A camera of about 0.6 kg hangs beside a robot's hand on a 24 mm steel ball, its weight 45 mm in front of the ball's centre and about 40 mm below it, and this piece is the front half of the ball's socket; 3,000 a year. It is fixed to the end face of a bracket 58 mm wide and 8 mm thick, which has two M4 threads 40 mm apart at half its thickness; from that face and those threads, the ball's centre lies 5 mm forward and 21 mm up, midway between them. A clamp plate with the rear half of the socket draws the ball forward from behind by two M4 screws, 33 mm apart at the ball's height, and the ball's 12 mm shank points forward and must tilt 15° each way. It works indoors, and the aim must not creep however the hand is turned.

The ball is pulled forward into this piece, so the seat has to narrow toward the front while the ball enters from behind. A plate 10 mm thick does it. Behind the ball's middle the hole is a straight 24.2 mm; in front it follows the ball and closes to 21.8 mm. The ball can't fall out forward, and the shank has room for its 15°.

It is milled from 6061 flat bar, with the seat cut from behind. The plate is 58 mm wide like the bracket, 42 mm high, and rounded at the top.

The clamp's screws thread into its back, 6.2 mm deep, so the front stays closed there. The two bracket screws sit in wells 4.5 mm deep, out of the way of the camera. At worst the weight asks 0.6 × 9.81 × 0.060 = 0.35 N m of the clamp. Tumbling and anodising finish it.

The model, in build123d:

```python
"""Camera ear. The front half of the ball's socket; the ball goes in from behind.

x runs across, y up, and z forward from the bracket's end face; y = 0 is the bracket's upper side, 4 above its threads."""

from build123d import *

LEAD_IN = 0.5
PITCH = {2: 0.4, 2.5: 0.45, 3: 0.5, 4: 0.7, 5: 0.8, 6: 1, 8: 1.25}
CLEAR = {2: 2.4, 2.5: 2.9, 3: 3.4, 4: 4.5, 5: 5.5, 6: 6.6, 8: 8.5}
BRACKET_T = 8
EAR_R = 29
EAR_T = 10
EAR_CENTRE = 4
EAR_SCREWS = 40
EAR_WELL = (7.5, 4.5)
SWIVEL_Z = 17
SWIVEL_BALL = 24
SWIVEL_SUNK = 5
CLAMP_SCREWS = 33
CLAMP_THREAD = 6.2
BALL_WAY = SWIVEL_BALL + 0.2
DOWN = (Align.CENTER, Align.CENTER, Align.MAX)


def drill(plane, spots, d, depth):
    """Holes from the plane, against its normal."""
    with Locations(*[plane.location * Pos(*spot) for spot in spots]):
        Cylinder(d / 2, depth, align=DOWN, mode=Mode.SUBTRACT)


def tap(plane, spots, m, depth):
    """Blind threads, with the tap drill's run-out of three pitches."""
    drill(plane, spots, m, depth)
    drill(plane, spots, m - PITCH[m], depth + 3 * PITCH[m])


def above(z):
    return Plane.XY.offset(z)


def below(z):
    """The underside at z; its own y runs against the part's, so spots on it take -y."""
    return Plane((0, 0, z), (1, 0, 0), (0, 0, -1))


EAR_SPOTS = [(x, -BRACKET_T / 2) for x in (-EAR_SCREWS / 2, EAR_SCREWS / 2)]


def ear_outline():
    with BuildSketch(mode=Mode.PRIVATE) as sketch:
        with BuildLine():
            Polyline((-EAR_R, EAR_CENTRE), (-EAR_R, -BRACKET_T - 1), (EAR_R, -BRACKET_T - 1), (EAR_R, EAR_CENTRE))
            CenterArc((0, EAR_CENTRE), EAR_R, 0, 180)
        make_face()
    return sketch.sketch


CLAMP_SPOTS = [(x, SWIVEL_Z) for x in (-CLAMP_SCREWS / 2, CLAMP_SCREWS / 2)]
BALL_IN_EAR = (0, SWIVEL_Z, EAR_T - SWIVEL_SUNK)


def ball_seat():
    with Locations(BALL_IN_EAR):
        Sphere(SWIVEL_BALL / 2, mode=Mode.SUBTRACT)


with BuildPart() as ear:
    extrude(ear_outline(), EAR_T, dir=(0, 0, 1))
    drill(above(EAR_T), EAR_SPOTS, CLEAR[4], EAR_T)
    drill(above(EAR_T), EAR_SPOTS, *EAR_WELL)
    ball_seat()
    drill(above(BALL_IN_EAR[2] + LEAD_IN), [BALL_IN_EAR[:2]], BALL_WAY, BALL_IN_EAR[2] + LEAD_IN)
    tap(below(0), [(x, -y) for x, y in CLAMP_SPOTS], 4, CLAMP_THREAD)

result = ear.part
```
